- A blank marking strip for the front of a clear laboratory tank.
- It goes on a smooth, flat polycarbonate wall. The flat is 80 mm wide.
- Height available: from 3 to 16 mm above the bench. Above that, users watch the gel through the wall.
- It must take at least 45 mm of text in one line.
- Splashed with buffer and 20% methanol, rinsed in deionised water and wiped, 4 to 60 °C.
- No load beyond wiping.
- Needed: 5,000 a year.

A strip that is rinsed after every run cannot be paper, which softens and lifts. I use self-adhesive PET film, 0.2 mm thick, which stays flat when wet and bonds to the smooth wall without holes or inserts.

It measures 51 × 10 mm. That gives the 45 mm line of text a 3 mm margin at each end, and leaves 3 mm spare in the 13 mm height, so it can be placed by hand and stays below the height from which users watch the gel. In width it stays well inside the 80 mm flat.

The outline is die-cut. The corners have a 0.5 mm radius, so wiping finds no sharp point to lift. The face is plain, with no relief to trap buffer.

The model, in CadQuery:

```python
"""Label."""

import cadquery as cq

LABEL_W = 51
LABEL_H = 10
LABEL_T = 0.2
LABEL_R = 0.5

result = (
    cq.Workplane("XY")
    .box(LABEL_W, LABEL_H, LABEL_T, centered=(True, True, False))
    .edges("|Z")
    .fillet(LABEL_R)
)
```
